The two jaws of a locking clamp meet at one permanent pivot, which carries 7.1 kN across its axis. Measured from the middle plane, the moving jaw fills 3 mm to each side, and the frame's cheeks, 2.5 mm thick, must stay with their inner faces 3.2 mm out so that the jaw turns freely. The ends may stand 3 mm proud of the cheeks; 100,000 clamps a year go to damp workshops, and none should ever need this joint tightened.

Setting a plain rivet would squeeze the cheeks onto the jaw. This one has a shoulder. A 5.5 mm shank passes through one cheek and the jaw and ends at the inner face of the other cheek. Only a 4.5 mm tenon goes on through. The shoulder holds the cheeks 6.4 mm apart while the tenon is set.

The load is shared by two shear planes. The weaker is at the tenon, which fills its hole to 4.6 mm: 3,550 / 16.6 = 214 MPa.

The rivet is cold headed from 16MnCr5. Only the journal is carburised, to resist wear at about 60 HRC after hardening and a low temper; the tenon, masked from the carbon, is then tempered by induction to near 28 HRC, with the journal kept cool, so that it can form a head without cracking. The first head is a dome 6.8 mm wide and 1.8 mm high, the second 6.3 mm wide and 1.6 mm high. Nickel plating protects both.

CAD program (FreeCAD, mm):

```python
"""Main rivet. As set: the shoulder keeps the fork open, and the tenon fills the lower cheek under a second dome."""

import math

import FreeCAD as App
import Part
from FreeCAD import Vector

FRAME_T = 2.5  # the fixed handle's sheet
JAW_T = 6
GAP = JAW_T + 0.4
MAIN_RIVET = (5.5, 4.5, 6.8, 1.8, FRAME_T)
SET_D, SET_H = 1.4, 0.35  # the set head, in tenon diameters
SEAT_PLAY = 0.1
size = MAIN_RIVET


def dome_radius(d, h):
    return (d**2 / 4 + h**2) / (2 * h)


def dome(d, h, base, direction):
    r = dome_radius(d, h)
    centre = base + direction * (h - r)
    return Part.makeSphere(r, centre, direction, math.degrees(math.asin((r - h) / r)), 90, 360)


shank, tenon, head, height, cheek = size
face, filled = GAP / 2 + cheek, (tenon + SEAT_PLAY) / 2
set_head, set_height = SET_D * tenon, SET_H * tenon

shoulder = Part.makeCylinder(shank / 2, face + GAP / 2, Vector(0, 0, -GAP / 2))
lower = Part.makeCylinder(filled, cheek, Vector(0, 0, -face))
top_dome = dome(head, height, Vector(0, 0, face), Vector(0, 0, 1))
set_dome = dome(set_head, set_height, Vector(0, 0, -face), Vector(0, 0, -1))

result = shoulder.multiFuse([lower, top_dome, set_dome]).removeSplitter()
Part.show(result)
```
